Please draw the trim rib that wraps the front corner of our toy robot's waist. Besides decorating it, the rib should stop the chest plate from creeping forward. One outline must serve left and right, 20,000 a year in all.

Measure from the torso's middle plane and from the motor shaft's axis, in plan:

- The chest plate's front face is 17.75 mm ahead of the axis, and the plate is 3 mm thick. Its edge has a notch 3.1 mm high, with its root 15.9 mm from the middle plane.
- The torso side's outer face is 13.5 mm from the middle plane. It has a slot 3.4 mm long and 3.1 mm high, centred 6.9 mm behind the axis.
- The leg swings past 26.5 mm from the middle plane.
- The next rib sits 5.6 mm lower.

It is pushed on from the side by hand, without glue, and sees only a child's tug.

A flat angle lying level can reach both the notch and the slot, so the rib is one laser-cut piece of 3 mm birch plywood. Turned over, it fits the other side. At 5.6 mm pitch, this thickness leaves 2.6 mm between ribs.

The front limb is 3 mm deep and laps 5.7 mm over the chest's face, from the notch's root inward. That lap keeps the chest from moving forward. The side limb is 4 mm wide and runs back to a foot against the torso's side. The foot ends in a tab 0.08 mm wider than its slot, which grips without glue.

The outer edge is 20.5 mm from the middle plane, 6 mm clear of the leg. I round the two outer corners to 2 mm and the front tip to 1.2 mm, as fingers will brush them.

The model, in CadQuery:

```python
"""Upper rib."""

import cadquery as cq

T = 3  # birch plywood, sanded to within 0.05; each batch is gauged and T set to it, so that slots and stacks follow the sheet
GRIP = 0.08  # a pressed tab is so much wider than its slot; both are cut edges, so only the kerf bears on it
LEAD_IN = 0.3  # chamfer on each tab
NOTCH = 1.4  # depth of the notch in the chest plate's edge
TORSO_D = 35.5
TORSO_W = 27
CHEST_HIP = (14.6, -20.8)
CHEST_WIDEST = (18.6, 81)
RIB_Z, RIB_ENDS = (47.5, 41.9, 36.3), (10.2, 6.5, 2.6)  # upper, middle, lower
RIB_Y, RIB_W, RIB_TAIL_X, RIB_R, RIB_END_R = 20.5, 4, 9, 2, 1.2
RIB_TAB, RIB_TAB_X = 3.4, 6.9


def tab(width, length=T):
    """A tab from the origin toward +X, tight in a slot of that width."""
    half = (width + GRIP) / 2
    side = [(0, -half), (length - LEAD_IN, -half), (length, LEAD_IN - half)]
    points = side + [(x, -y) for x, y in reversed(side)]
    return cq.Workplane("XY").polyline(points).close().extrude(T / 2, both=True)


def chest_half_width(z):
    (y0, z0), (y1, z1) = CHEST_HIP, CHEST_WIDEST
    return y0 + (y1 - y0) * (z - z0) / (z1 - z0)


def notch_root(z):
    return round(chest_half_width(z) - NOTCH, 1)


level = 0

face, front, end, root = -TORSO_D / 2, -TORSO_D / 2 - T, RIB_ENDS[level], notch_root(RIB_Z[level])
hook, inner = 2 * RIB_TAB_X - RIB_TAIL_X, RIB_Y - RIB_W
rib = (
    cq.Workplane("XY")
    .polyline([
        (front, end), (face, end), (face, root), (face + T, root), (face + T, inner), (hook, inner),
        (hook, TORSO_W / 2), (RIB_TAIL_X, TORSO_W / 2), (RIB_TAIL_X, RIB_Y), (front, RIB_Y),
    ])
    .close()
    .extrude(T / 2, both=True)
    .edges("|Z and >Y").fillet(RIB_R)
    .edges("|Z and <X and <Y").fillet(RIB_END_R)
    .union(tab(RIB_TAB).rotate((0, 0, 0), (0, 0, 1), -90).translate((RIB_TAB_X, TORSO_W / 2, 0)))
)

result = rib
```
